Top plate of a robot's inner frame, under the ball store. Datum: the feed motor's shaft, x right, y to the rear.
- Two upright plates carry it on flanges from x = ±54 to ±82, only at y = −110 to −75 and 85 to 120: M4 at (±72, −96 and 103).
- Feed motor hangs below: bush 13 at the datum, M4 at (−35, ±15) and (13, ±15). It turns with up to 5 N m.
- Ball bowl lies on top: M4 threads needed at (±45, −78) and (±62, 66). Its outlet tube, 81 in diameter, passes through at (0, 62).
- Sensor below: nose 6 at (62, 0), M3 thread at (62, −12).
- Load: 4.6 kg of balls; a hard set-down brings 11 g, about 500 N.
- Keep it light. 2,000 a year.

Everything here is a hole in one plane, so a flat laser-cut plate of 5052-H32 does the job without a bend.

Its thickness follows from the drop. Over the free span of 108 between the uprights, 500 N in the middle gives 13,500 N mm. The weakest section runs through the motor's hole, the outlet and the front window, where only 75 mm of width is left. At 3 mm that makes 13,500/(75 × 9/6) = 120 MPa, below the yield of about 193. At 2 mm it would be 270. Lengthwise it spans 160 between the flanges and sees slightly less.

A 60 x 60 window in front and a bay in the left edge save about 50 g.

The bowl's screws get press-in nuts, since its underside is out of reach by then. The sensor's single M3 hole is drilled and tapped after cutting. The outlet hole is 82, which clears the tube by 0.5 all round.

The model, in CadQuery:

```python
"""Bridge."""

import cadquery as cq

CLEAR = {3: 3.4, 4: 4.5, 5: 5.5}  # ISO 273, medium
CLINCH = {3: (4.2, 6.3, 1.5), 4: (5.4, 7.9, 2)}  # self-clinching nuts: shank, body, height
BODY_Y = 5
UPRIGHT_Y = (-105, 125)
BRIDGE_T = 3
BRIDGE_X = 82
BRIDGE_SCREWS = (72, (-91, 108))
BRIDGE_WINDOWS = [((0, -63), (60, 60)), ((-82, -6), (52, 100))]  # middle and size; the second is a bay in the left edge
WORM_BUSH = 13
WORM_HOLES = [(x, y) for x in (-35, 13) for y in (-15, 15)]
BOWL_T = 2.5
POCKET_CIRCLE = 62
OUTLET_D = 76
BOWL_SCREWS = [(-45, -78), (45, -78), (-62, 66), (62, 66)]
SENSOR_NOSE = 6
SENSOR_SCREW = 12
SIDES = (-1, 1)
drilled = True

bridge = (
    cq.Workplane("XY")
    .moveTo(0, sum(UPRIGHT_Y) / 2 - BODY_Y)
    .rect(2 * BRIDGE_X, UPRIGHT_Y[1] - UPRIGHT_Y[0])
    .extrude(BRIDGE_T)
    .edges("|Z")
    .fillet(5)
    .faces(">Z")
    .workplane(origin=(0, 0, BRIDGE_T))
    .pushPoints([(0, 0)])
    .hole(WORM_BUSH + 0.2)
    .pushPoints(WORM_HOLES + [(x * BRIDGE_SCREWS[0], y - BODY_Y) for x in SIDES for y in BRIDGE_SCREWS[1]])
    .hole(CLEAR[4])
    .pushPoints(BOWL_SCREWS)
    .hole(CLINCH[4][0])
    .pushPoints([(0, POCKET_CIRCLE)])
    .hole(OUTLET_D + 2 * (BOWL_T + 0.5))
    .pushPoints([(POCKET_CIRCLE, 0)])
    .hole(SENSOR_NOSE + 0.2)
)
if drilled:
    bridge = bridge.pushPoints([(POCKET_CIRCLE, -SENSOR_SCREW)]).hole(3)
for middle, size in BRIDGE_WINDOWS:
    window = cq.Workplane("XY").moveTo(*middle).rect(*size).extrude(BRIDGE_T).edges("|Z").fillet(10)
    bridge = bridge.cut(window)

result = bridge
```
